- Hinge pin for a small plastic catch inside a moulded bezel; it has to stay put for the life of the product.
- Heights are from the bezel's underside.
- The catch has a 1.7 bore and fills 4.6 to 12.2. It pulls sideways with up to 30 N and must turn freely.
- The bezel's hole is 1.6 up to 12.8, then 1.75 up to 15.2, then 2.0 to the top face at 16.8. The catch's room is open from 4.4 to 12.4.
- The pin goes in from above and may stand out at neither end.
- The hole's mouth can be seen on the black bezel.
- 500,000 a year.

Pressing the pin over its whole length would scrape the lower hole and could grip the catch. Only the top holds: a head 1.8 across and 2.4 long, with a straight knurl that bites into the 1.75 seat. The 1.5 shank slips through everything below.

The step under the head lands at 12.8, so the press stops at a definite depth, with the top 1.6 below the face and the tip 1.0 above the underside. The tip is chamfered to find the lower hole past the catch.

Over the 8 mm gap, 30 N spread along the catch bends the shank by about 30 N·mm, which is 90 MPa. Soft C10C steel bears that and heads in one blow. It is blackened so that it doesn't shine in the hole.

The model, in CadQuery:

```python
"""Catch pin."""

import cadquery as cq

PLAY = 0.2
PIN_D = 1.5
PIN_ZS = (1, 12.8, 15.2)
PIN_KNURL = 1.8


def pin_profile():
    """Radius and height."""
    (tip, neck, top), shank, head = PIN_ZS, PIN_D / 2, PIN_KNURL / 2  # only the crests of the head's straight knurl bite; it is drawn plain
    return [(0, tip), (shank - PLAY, tip), (shank, tip + 2 * PLAY), (shank, neck), (head, neck), (head, top - PLAY), (head - PLAY, top), (0, top)]


pin = cq.Workplane("XZ").polyline(pin_profile()).close().revolve(360, (0, 0, 0), (0, 1, 0))

result = pin
```
